This part shuts the slot of a rodless air cylinder from the inside, and lets the carriage's web pass.

- Slot, in mm up from the bore's flat roof: 12 wide at the roof, 8 at 1 up, 6 from 2.2 to 3.6, then 7.2 at 4.2 and a 9.2 gallery up to 5.7.
- The slotted barrel is 484 long. Beyond each end is a pocket 15 deep, where the band is clamped and drawn taut.
- The web is 96 long. Below it is a channel whose top lies 3.2 under the roof; it is 14 wide from 7.3 under the roof downwards.
- Piston seals cross the band from 74 either side of the carriage's centre, and it must be flush there.
- A guide 3.2 thick runs along the band's back, in the middle.
- At each end an anchor 4 wide lies on the band's back, in the middle. It clamps the band in the pocket, and backs it against the 26 bar over the first 16 inside the barrel. There it has two wings, 8.9 wide in all, which lie in the gallery from 4.5 above the roof.
- Show it fitted, with the carriage 8 left of mid-length.
- 8 bar, 26 at the ends; -25 to 60 °C. It must stay up without pressure.
- 3,000 a year.

The air itself can do the sealing if the band is a wedge. I make it 12.2 mm wide for the 12 mm seat and 2.2 mm thick, with feather edges that run out flush with the roof. Polyurethane of 50 Shore D is soft enough to follow an extruded seat and still bends through the carriage. The section never changes, so it is an extrusion cut to length.

Two lips, 0.5 mm thick, rise to 4.4 mm and hook 0.45 mm past the throat on each side. They hold the band up when there is no pressure. The 4.6 mm between them leaves room for the 3.2 mm guide and the 4 mm anchors, and the lips end 0.1 mm below the anchors' wings.

The band is straight when free. Under the web it dips 8.5 mm, through 32° curves of 28 mm radius, and it is home again 73.5 mm from the carriage's centre, just before the seal. The curves use up 3.2 mm of its length. Cut to 509 mm and drawn 3.2 mm longer, it reaches 12.5 mm into each pocket, which leaves 2.5 mm for drawing it further in.

CAD program (build123d, mm):

```python
"""Inner band."""

from math import cos, radians, sin
from build123d import *

STROKE = 300
LENGTH = 240 + STROKE
CARRIAGE_X = -8  # where the carriage stands, from mid-stroke
SEAT_W, KNEE_W, KNEE_H, KNEE_R = 12, 8, 1, 2
THROAT_W = 6
THROAT_FROM = 2.2
THROAT_TO = 3.6
INNER_BAND_W, INNER_BAND_T, INNER_BAND_H = SEAT_W + 0.2, THROAT_FROM, 4.4
LIP_Y, LIP_T, LIP_CATCH, LIP_PRELOAD = THROAT_W / 2 - 0.2, 0.5, 0.45, 0.2  # 0.25 of the catch is left in the widest throat, when cold
CREST_Y, CREST_H = THROAT_W / 2 + LIP_CATCH, THROAT_TO + LIP_CATCH - LIP_PRELOAD
DIP_FROM, DIP_R, DIP_ANGLE = 73.5, 28, 32  # the inner band's way under the web
INNER_BAND_IN = 12.5
CAP_L = 28
BARREL_L = LENGTH - 2 * CAP_L
INNER_BAND_L = BARREL_L + 2 * INNER_BAND_IN
INNER_BAND_CORNERS = [
    (INNER_BAND_W / 2, 0, 0), (KNEE_W / 2, KNEE_H, KNEE_R), (THROAT_W / 2, INNER_BAND_T, 0), (LIP_Y, INNER_BAND_T, 0.15),
    (LIP_Y, CREST_H - 0.35, 0.2), (CREST_Y, CREST_H, 0.1), (CREST_Y, CREST_H + 0.2, 0.1), (THROAT_W / 2, INNER_BAND_H, 0.2),
    (LIP_Y - LIP_T, INNER_BAND_H, 0.2), (LIP_Y - LIP_T, INNER_BAND_T, 0.3)]


def outline(corners):
    """A closed sketch through corners (u, v, radius)."""
    with BuildSketch() as sketch:
        Polygon(*[(u, v) for u, v, _ in corners], align=None)
        for u, v, radius in corners:
            if radius:
                fillet(sketch.vertices().sort_by_distance((u, v, 0))[0], radius)
    face = sketch.face()
    return Sketch([face if face.normal_at().Z > 0 else -face])


def symmetric(half):
    """The corners of a half section, followed by their mirror images."""
    return [*half, *[(-u, v, radius) for u, v, radius in reversed(half)]]


def bow(start, radius, angle):
    """Half the length of the level middle of a band's bow, and its height."""
    return start - 2 * radius * sin(radians(abs(angle))), 2 * radius * (1 - cos(radians(angle)))


def band_path(length, start, radius, angle):
    """The underside of a band: straight, with a bow through the moving unit (a positive angle lifts it)."""
    level, _ = bow(start, radius, angle)
    with BuildLine() as path:
        run = Line((-length / 2, 0), (CARRIAGE_X - start, 0))
        for turn, end in ((angle, CARRIAGE_X + level), (-angle, length / 2)):
            run = JernArc(run @ 1, run % 1, radius, turn)
            run = JernArc(run @ 1, run % 1, radius, -turn)
            run = Line(run @ 1, (end, (run @ 1).Y))
    return Plane.XZ * path.wire()


def inner_band_section():
    return outline(symmetric(INNER_BAND_CORNERS))


with BuildPart() as band:
    with BuildSketch(Plane.YZ.offset(-INNER_BAND_L / 2)):
        add(inner_band_section())
    sweep(path=band_path(INNER_BAND_L, DIP_FROM, DIP_R, -DIP_ANGLE))

result = band.part
```
